- Job: keep 96 liquid samples of up to 0.8 mL apart, in wells of 1.0 mL to the brim, for pipetting, sealing and magnetic bead clean-up; single use, liquid visible.
- Datum: centre of the underside, z up.
- Nest: foot 127.76 x 85.48 mm, corners R3.18; clamping ledge at z 2.41, at least 1.27 wide.
- Pipettes and plug mats: 12 x 8 round mouths of 7.5 mm, pitch 9, centred on the datum.
- Foil and film: seal every mouth separately.
- Lid: body 122.5 to 124.5 x 80.5 to 82.3 mm; 5 mm cut corner at +x, +y, used over the top 6.5 mm.
- Magnets: block within 111 x 75 mm, up to z 5, with a 6 mm ring under each well.
- Stacks on identical plates without wedging.
- Loads: 20 N squeeze on the sides; 3,390 N down in a centrifuge, at 2,000 g and full to the brim, in a carrier whose pad bears the wells.
- -80 to 121 °C; DMSO, ethanol, phenol.
- 1,000,000 a year.

Heat and solvents together point to clear medical polypropylene. A million a year suits one straight-pull injection moulding, with at least 0.5° of draft on bores, ribs and skirt.

The 7.5 mm bores end in 60° cones, which gather the last liquid, and hold 1.01 mL to the brim at a depth of 26.9 mm; 0.8 mL stands 4.7 mm below the rim. Their 1.0 mm walls merge on the 9 mm pitch. Gaps between the tubes avoid sections 5.2 mm thick. Raised rims with 0.32 mm lands give each mouth its own seal.

Sixteen ribs carry a squeeze from the skirt into the wells. They stop at z 7.5 above the magnets and continue outside the 111 x 75 mm room as legs. The legs land on the deck of the plate below, while eight sloping lugs centre the stack.

The foot's step is 1.2 mm thick. It can't bear a full plate at 2,000 g alone: evenly spread, 3,390 N would bend it to about 57 MPa, above the yield of about 30 MPa. The carrier's pad must therefore reach the well tips at z 2.6 and bear them. The foot then carries little more than the 18 g of skirt, ribs and deck edge around the wells, which is 350 N and about 6 MPa.

CAD program (CadQuery, mm):

```python
"""Plate."""

from math import cos, radians, sin, sqrt, tan
import cadquery as cq

wall = 1.0
draft_angle = 0.5  # on walls, ribs and bores
edge_r = 0.3  # on deck and flange
foot_l, foot_w, foot_r = 127.76, 85.48, 3.18
flange_h = 2.41
step_t, step_r = 1.2, 0.8  # the step and the fillet under it stiffen the foot in a centrifuge
height = 30.5  # over the rims
deck_l, deck_w, deck_r = 123.5, 81.1, 1.4
skirt_draft = 1  # outside, so that the skirt thickens toward the step
corner_cut, corner_depth = 5, 10.5  # at A12
columns, rows, pitch = 12, 8, 9
mouth_d = 7.5
bore_depth = 22  # down to the cone
cone_angle, tip_r = 60, 1.25
rim_d, rim_h, rim_draft = 8.7, 0.5, 3  # heat-sealing rims, each a ring of its own
lead_in_d = 8  # the mouth flares to this through the rim
web_w = 4  # neighbours are joined over this width, which leaves diamond-shaped gaps
web_z = 7.5  # webs end here, so that the cones stand free for a separator's magnets
rib_t = 1.2  # at the deck
side_ribs, side_rib_pitch = 5, 2 * pitch  # between columns 2/3, 4/5, 6/7, 8/9 and 10/11
end_ribs, end_rib_pitch = 3, 3 * pitch  # between rows A/B, D/E and G/H
clear_l, clear_w = 111, 75  # below the webs they run on as legs, outside this SBS room for a separator
leg_r = 1.5  # between rib and leg
lug_play = 0.3
gate_pad_h = 1  # thickens the deck from below
dimple_d, dimple_h, dimple_draft = 3.4, 0.5, 30  # a recess for the gate's scar
deck_z = height - rim_h
ceiling_z, seat_z = deck_z - wall, flange_h - step_t
grid_l, grid_w = (columns - 1) * pitch, (rows - 1) * pitch
tube_r = mouth_d / 2 + wall


def rounded_block(length, width, radius, bottom_z, top_z, angle):
    """A block with round corners that narrows upward from the given size."""
    outline = cq.Sketch().rect(length, width).vertices().fillet(radius)
    return cq.Workplane(origin=(0, 0, bottom_z)).placeSketch(outline).extrude(top_z - bottom_z, taper=angle)


def make_body(inset, step_z, skirt_angle):
    """The frame's outside, or the room in it: a drafted block with a cut corner, on a wider foot."""
    top_z, slope = deck_z - inset, tan(radians(skirt_angle))
    grow = (top_z - step_z) * slope - inset  # from the deck's size to the skirt's lower end
    body = rounded_block(deck_l + 2 * grow, deck_w + 2 * grow, deck_r + grow, step_z, top_z, skirt_angle)

    # Cut corner, which ends on a ledge
    reach = corner_cut / sqrt(2) + inset
    corner = (
        cq.Workplane("XZ", origin=(0, corner_cut, 0))
        .polyline([(-reach, 0), (reach, 0), (reach, -corner_depth), (corner_depth * slope - reach, -corner_depth)])
        .close()
        .extrude(2 * corner_cut)
        .rotate((0, 0, 0), (0, 0, 1), 45)
        .translate((deck_l / 2, deck_w / 2, top_z))
    )
    body = (
        body.cut(corner)
        .faces("%PLANE")
        .filter(lambda face: face.normalAt().x * face.normalAt().y > 0.4)
        .edges("not #Z")
        .fillet(deck_r - inset)
    )

    # Flange
    return body.union(
        rounded_block(foot_l - 2 * inset, foot_w - 2 * inset, foot_r - inset, 0, step_z, draft_angle)
    )


def make_frame():
    """Deck, skirt and flange: a stepped shell that is open below."""
    frame = make_body(0, flange_h, skirt_draft).cut(make_body(wall, seat_z, draft_angle))
    seat = frame.faces("|Z").sort(lambda face: face.Center().z)[1].val()
    frame = frame.newObject(seat.outerWire().Edges()).fillet(step_r)
    levels = (flange_h, ceiling_z, deck_z)
    return (
        frame.edges()
        .filter(lambda edge: any(abs(edge.Center().z - z) < 1e-3 for z in levels))
        .fillet(edge_r)
    )


def make_blade(thickness, length, bottom_z=web_z):
    """A drafted rib or web along Y that hangs from the deck."""
    top_x = thickness / 2
    bottom_x = top_x - (ceiling_z - bottom_z) * tan(radians(draft_angle))
    return (
        cq.Workplane("XZ", origin=(0, length / 2, 0))
        .polyline([(-top_x, ceiling_z), (-bottom_x, bottom_z), (bottom_x, bottom_z), (top_x, ceiling_z)])
        .close()
        .extrude(length)
    )


def make_ribs(grid, clear, deck, foot, lugs):
    """Two opposite ribs along Y, from the wells to the skirt, with legs down to the step and perhaps lugs under it."""
    y_well, y_leg, y_skirt, y_flange = grid / 2, clear / 2, (deck - wall) / 2, foot / 2 - wall
    y_toe = y_leg + (web_z - seat_z) * tan(radians(draft_angle))
    side = cq.Workplane("YZ", origin=(-rib_t, 0, 0))
    ribs = (
        side.polyline([(y_well, ceiling_z), (y_well, web_z), (y_leg, web_z), (y_toe, seat_z), (y_skirt, seat_z),
                       (y_skirt, ceiling_z)])
        .close()
        .extrude(2 * rib_t)
        .edges(cq.NearestToPointSelector((0, y_leg, web_z)))
        .fillet(leg_r)
    )
    if lugs:
        lug = (
            cq.Workplane("YZ", origin=(-rib_t, 0, 0))
            .polyline([(deck / 2 + lug_play, seat_z), (y_flange, 0), (y_flange, seat_z)])
            .close()
            .extrude(2 * rib_t)
        )
        ribs = ribs.union(lug)
    return ribs.intersect(make_blade(rib_t, foot, 0)).mirror("XZ", union=True)


def make_well(top_r, top_z, cone_z, ball_r):
    """A well's inside or outside: a drafted tube from top_z down to cone_z, on a cone with a round tip."""
    cone_r = top_r - (top_z - cone_z) * tan(radians(draft_angle))
    half_angle = radians(cone_angle / 2)
    apex_z = cone_z - cone_r / tan(half_angle)
    ball_z = apex_z + ball_r / sin(half_angle)
    middle = (radians(90) + half_angle) / 2  # of the tip's arc, below the horizontal
    return (
        cq.Workplane("XZ")
        .moveTo(0, top_z)
        .lineTo(0, ball_z - ball_r)
        .threePointArc(
            (ball_r * cos(middle), ball_z - ball_r * sin(middle)),
            (ball_r * cos(half_angle), ball_z - ball_r * sin(half_angle)),
        )
        .lineTo(cone_r, cone_z)
        .lineTo(top_r, top_z)
        .close()
        .revolve(360, (0, 0, 0), (0, 1, 0))
    )


def make_grid(part, x_pitch, y_pitch, x_count, y_count):
    """Copies of a part on a centred grid."""
    shape = part.val()
    return cq.Workplane().rarray(x_pitch, y_pitch, x_count, y_count).eachpoint(lambda place: shape.moved(place))


shoulder_z = height - bore_depth - wall * tan(radians(cone_angle / 4))  # keeps the cone's wall even
long_sides, ends = (grid_w, clear_w, deck_w, foot_w), (grid_l, clear_l, deck_l, foot_l)
plate = make_frame()

# Ribs: the outer ones of each side have lugs
for count, spacing, sizes, turn in ((side_ribs, side_rib_pitch, long_sides, 0), (end_ribs, end_rib_pitch, ends, 90)):
    inner = make_grid(make_ribs(*sizes, lugs=False), spacing, 1, count - 2, 1)
    outer = make_grid(make_ribs(*sizes, lugs=True), (count - 1) * spacing, 1, 2, 1)
    for ribs in (inner, outer):
        plate = plate.union(ribs.rotate((0, 0, 0), (0, 0, 1), turn))

# Webs along the columns and rows
plate = plate.union(make_grid(make_blade(web_w, grid_w), pitch, 1, columns, 1))
row_web = make_blade(web_w, grid_l).rotate((0, 0, 0), (0, 0, 1), 90)
plate = plate.union(make_grid(row_web, 1, pitch, 1, rows))

# Gate pad and dimple
plate = plate.union(cq.Workplane(origin=(0, 0, ceiling_z)).rect(pitch, pitch).extrude(-gate_pad_h))
plate = plate.cut(
    cq.Workplane(origin=(0, 0, deck_z)).circle(dimple_d / 2).extrude(-dimple_h, taper=dimple_draft)
)

# Tubes, rims, bores and lead-ins
tube = make_well(tube_r, ceiling_z, shoulder_z, tip_r + wall)
rim = (
    cq.Workplane("XZ")
    .polyline([(mouth_d / 2, deck_z), (rim_d / 2, deck_z), (rim_d / 2 - rim_h * tan(radians(rim_draft)), height),
               (lead_in_d / 2, height)])
    .close()
    .revolve(360, (0, 0, 0), (0, 1, 0))
)
bore = make_well(mouth_d / 2, deck_z, height - bore_depth, tip_r)
plate = plate.union(make_grid(tube, pitch, pitch, columns, rows))
plate = plate.union(make_grid(rim, pitch, pitch, columns, rows))
plate = plate.cut(make_grid(bore, pitch, pitch, columns, rows))

result = plate
```
